A barn robot's sheet-steel body shell, about 60 kg, rests on eight points along two square steel tubes, and six of those points also hold it down; design the piece for these six. Measured from the tube's inner side face, its flat top runs from 6 to 34 mm, and a foam seal 7.5 mm thick covers 24 to 34 mm. The shell's 4 mm ledge lies above and must stop when the foam is squeezed to 5 mm. An M5 screw comes down through a 6.6 mm hole in the ledge, 14 mm from the same face; the tube's wall is 3 mm and has a 7 mm hole below for the screw's tip. The robot is hosed and shakes over concrete. We need 1200 a year.

The piece has two jobs: a hard stop 5 mm high, and a thread the tube can't offer, since M5 in a 3 mm wall gets under four turns. A 5 mm plate does both and gives six turns.

S235 welds to the tube and is laser cut, then drilled and tapped in a jig. It is 16 mm wide, centred on the screw, so it covers 6 to 22 mm: it starts where the tube's flat starts and stays 2 mm off the foam. Along the tube it is 40 mm long. That puts its ends 20 mm from the screw, so short welds there keep their heat and spatter away from the thread.

The load is slight: 60 kg over eight points is about 75 N each, on some 600 mm² of steel. The corners have a 2 mm radius, and the piece is powder coated together with the tube, with a silicone plug in the thread, since powder on its flanks would stop the screw.

The part in build123d (millimetres):

```python
"""Seat pad."""

from build123d import *

PAD_T = 5
Z = Vector(0, 0, 1)
CUT = Mode.SUBTRACT
BASE = (Align.CENTER, Align.CENTER, Align.MIN)


def along(at, axis):
    return Plane(origin=at, z_dir=axis).location


def rods(points, axis, d, length, mode=Mode.ADD):
    with Locations(*[along(p, axis) for p in points]):
        Cylinder(d / 2, length, align=BASE, mode=mode)


def holes(points, axis, d, depth):
    rods(points, axis, d, depth, CUT)


def outline(points, radius=0):
    """A polygon; radius is one for all corners, or a list."""
    radii = radius if isinstance(radius, list) else [radius] * len(points)
    with BuildSketch() as shape:
        with BuildLine():
            Polyline(*points, close=True)
        make_face()
        for point, r in zip(points, radii):
            if r:
                fillet(shape.vertices().sort_by_distance((*point, 0))[0], r)
    return shape.sketch


def prism(section, plane, amount, mode=Mode.ADD):
    extrude(plane * section, amount, dir=plane.z_dir, mode=mode)


def rounded(us, vs, radius):
    return outline([(us[0], vs[0]), (us[1], vs[0]), (us[1], vs[1]), (us[0], vs[1])], radius)


def make_rest_pad():
    """Carries the shell, and stops it from crushing its seal."""
    with BuildPart() as pad:
        prism(rounded((-20, 20), (-8, 8), 2), Plane.XY, PAD_T)
    return pad.part


with BuildPart() as pad:
    add(make_rest_pad())
    holes([(0, 0, 0)], Z, 5, PAD_T)

result = pad.part
```
